Air at up to 8 bar drives this piston 7.5 mm along a 46 mm cylinder, and it pushes and pulls a 14.94 mm rod that works a gripper's jaws. Measured from the gripper's mounting face at the rear stop, the rod ends at 7.8 mm with an M5 thread and a 2 mm pin that stands out 1.4 mm at 5.4 mm radius; the rear stop is a ring of 40 to 44 mm diameter at 8.3 mm, with free room inside it down to 3.1 mm; and the front stop is the end of a 21 mm collar at 17 mm, with the cylinder's end wall at 21.6 mm. Two magnets, 8 x 3 mm, must face switches outside the cylinder, 15.5° anticlockwise from the pin and 135.5° clockwise, seen from the front; it runs at up to 130 °C, 500 a year.

The piston has to fit 7.5 mm of travel into a short cylinder and carry magnets that a switch can read through it. Aluminium doesn't disturb their field, so I turn it from 6061-T6 bar, drill it, mill the flat-floored magnet pockets and pin hole, and anodise it.

A 22 mm recess in the front, with its floor at 9.5 mm, swallows the collar and meets it after exactly 7.5 mm. Without it the front face, at 13.4 mm, would stop after 3.6 mm.

The body is 45.7 mm across, so only its seal touches the bore: a 42 x 2 O-ring in a 42.6 mm groove, squeezed by 15%. The rod sits in a 15 mm seat 1.7 mm deep, and a 28 mm hub behind it takes the countersunk M5 screw. A small ring in a pocket under the rod stops air along that screw.

The magnet pockets lie at 16.2 mm radius, with about 1 mm of wall to the recess and to the seal groove.

The part in build123d (millimetres):

```python
"""Piston."""

import math
from build123d import *

SIDES = (60, 180, 300)  # between the gripper's jaws
PORT_SIDE = SIDES[2]
SMALL_GLAND = 0.75  # for a cord of 1: 25% squeeze
CLEARANCE = {2.5: 2.9, 3: 3.4, 5: 5.5, 6: 6.6}  # ISO 273, medium
DRILL_POINT = 140
LEAD_IN = 0.3
PIN_SLIP_D = 2.3  # for a spring pin's free end
PORT_SPREAD = 14.5
PORT_A, PORT_B = PORT_SIDE - PORT_SPREAD, PORT_SIDE + PORT_SPREAD
SENSOR_ANGLES = (PORT_A - 90, PORT_B - 270)  # the two switches, each square to an air port
STOP_Z = 8.3
PIN_END_ROOM = 0.3
SUNK = 0.1  # a countersunk head below its face
PISTON_STROKE = 7.5  # gives the jaws their stroke
BORE_D = 46
ROD_BORE_D = 15
COLLAR_D, COLLAR_Z = 21, 17  # stops the piston and guides the rod
PISTON_D = BORE_D - 0.3  # only its ring touches the bore
PISTON_TOP_Z = 13.4
PISTON_GROOVE_D, PISTON_GROOVE_W, PISTON_GROOVE_Z = 42.6, 2.65, 9.5
PISTON_RECESS_D = COLLAR_D + 1
PISTON_RECESS_Z = COLLAR_Z - PISTON_STROKE
HUB_D, HUB_Z = 28, 3.4
ROD_END_Z = 7.8
PISTON_SCREW = (5, 12)
RING_POCKET_D = 7.4
MAGNET_D, MAGNET_H, MAGNET_R = 8, 3, 16.2  # one for each switch, about 4 mT there
MAGNET_POCKET_D, MAGNET_POCKET_DEPTH = MAGNET_D + 0.1, MAGNET_H + 0.1
ROD_PIN_R, ROD_PIN_OUT = 5.4, 1.4  # keeps the magnets in line with the switches
COUNTERSUNK_HEAD = {3: (6.72, 1.86, 2), 5: (11.2, 3.1, 3)}  # ISO 10642


def turned(x, y, angle):
    a = math.radians(angle)
    return x * math.cos(a) - y * math.sin(a), x * math.sin(a) + y * math.cos(a)


def polar(r, angle):
    return turned(r, 0, angle)


def from_rear(x, y, z):
    return Location((x, y, z), (180, 0, 0))


MAGNETS = [polar(MAGNET_R, a) for a in SENSOR_ANGLES]
ROD_PIN = polar(ROD_PIN_R, SIDES[1])


def revolved(*profile):
    """A solid of revolution about z, from (radius, z) points."""
    with BuildPart(mode=Mode.PRIVATE) as body:
        with BuildSketch(Plane.XZ):
            with BuildLine():
                Polyline(*profile, close=True)
            make_face()
        revolve(axis=Axis.Z)
    return body.part


def point_length(d):
    return d / 2 / math.tan(math.radians(DRILL_POINT / 2))


def drilled(d, depth, mouth=0, flat=False):
    """The room of a blind hole that runs down from z = 0."""
    lead = [(d / 2 + mouth, 0)] if mouth else []
    return revolved((0, 0), *lead, (d / 2, -mouth), (d / 2, -depth), (0, -depth - (0 if flat else point_length(d))))


def countersunk(d, length):
    """The room of an ISO 10642 screw's head and shank."""
    top, clear = COUNTERSUNK_HEAD[d][0] / 2 + SUNK, CLEARANCE[d] / 2
    return revolved((0, 0), (top, 0), (clear, clear - top), (clear, -length), (0, -length))


def cut(room, *places):
    with Locations(*places):
        add(room, mode=Mode.SUBTRACT)


r, top, seat, groove_top = PISTON_D / 2, PISTON_TOP_Z, ROD_BORE_D / 2, PISTON_GROOVE_Z + PISTON_GROOVE_W
with BuildPart() as piston:
    add(revolved((0, HUB_Z), (HUB_D / 2, HUB_Z), (HUB_D / 2, STOP_Z), (r - LEAD_IN, STOP_Z), (r, STOP_Z + LEAD_IN),
                 (r, PISTON_GROOVE_Z), (PISTON_GROOVE_D / 2, PISTON_GROOVE_Z), (PISTON_GROOVE_D / 2, groove_top), (r, groove_top),
                 (r, top - LEAD_IN), (r - LEAD_IN, top), (PISTON_RECESS_D / 2, top), (PISTON_RECESS_D / 2, PISTON_RECESS_Z),
                 (seat + LEAD_IN, PISTON_RECESS_Z), (seat, PISTON_RECESS_Z - LEAD_IN), (seat, ROD_END_Z), (0, ROD_END_Z)))
    cut(drilled(RING_POCKET_D, SMALL_GLAND, flat=True), (0, 0, ROD_END_Z))
    cut(countersunk(PISTON_SCREW[0], ROD_END_Z - HUB_Z), from_rear(0, 0, HUB_Z))
    cut(drilled(PIN_SLIP_D, ROD_PIN_OUT + PIN_END_ROOM, flat=True), (*ROD_PIN, ROD_END_Z))
    cut(drilled(MAGNET_POCKET_D, MAGNET_POCKET_DEPTH, flat=True), *[(x, y, top) for x, y in MAGNETS])

result = piston.part
```
